- Closes the top of a hanging robot arm and carries its whole weight.
- Datum: the arm's axis, at the plate's lower face.
- Above: a ceiling bracket that lies flat on the plate, with four M4 screws on a 20 mm square. Nothing may stand up under it.
- Below: a round housing, 51 mm outside, with four M3 threads on a 20.5 mm radius, at 45° to the sides of the arm and in line with the corners of the square.
- Load: 4.4 N of weight with the payload, and a moment of at most 1.1 N·m, as if the whole arm stood out level.
- It closes the housing last and comes off to reach the electronics.
- Two a year, one in each arm.

The bracket's screws need a thread in the plate itself, because the electronics lie right behind it. In aluminium 3 mm thick, M4 has about four turns. The moment puts 1.1 N·m / 20 mm = 55 N on two screws, 28 N each, so that is ample.

The plate is a disc 51 mm across, flush with the housing. It is laser-cut, then drilled, tapped and countersunk in a jig. The M3 heads sink below the upper face, so the bracket lies flat. Between a countersink and the nearest M4 hole about 1 mm of metal remains at the surface, the tightest spot.

Five openings of 11 mm, one in the middle and four on a 15 mm radius, take out nearly 4 g. They stay at least 3.6 mm from the M4 holes. Tumbling breaks the edges.

CAD program (CadQuery, mm):

```python
"""Hanger plate."""

import math
import cadquery as cq

HANGER_D = 51
PLATE_T = 3
PLATE_BOLTS = 20
PLATE_BOLT = 4
PLATE_SCREW_R = 20.5
PLATE_HOLE = 3.4
COUNTERSINK_D = 6.8
VENT_D, VENT_R = 11, 15  # one in the middle of the plate and four round it; the bracket lies over them
PLATE_SCREWS = [(PLATE_SCREW_R * math.cos(math.radians(a)), PLATE_SCREW_R * math.sin(math.radians(a))) for a in (45, 135, 225, 315)]
VENTS = [(0, 0), (VENT_R, 0), (0, VENT_R), (-VENT_R, 0), (0, -VENT_R)]


def make_hanger_plate():
    return (
        cq.Workplane("XY")
        .circle(HANGER_D / 2)
        .pushPoints(VENTS)
        .circle(VENT_D / 2)
        .extrude(PLATE_T)
        .faces(">Z")
        .workplane(origin=(0, 0, PLATE_T))
        .rarray(PLATE_BOLTS, PLATE_BOLTS, 2, 2)
        .hole(PLATE_BOLT)
        .pushPoints(PLATE_SCREWS)
        .cskHole(PLATE_HOLE, COUNTERSINK_D, 90)
    )


result = make_hanger_plate()
```
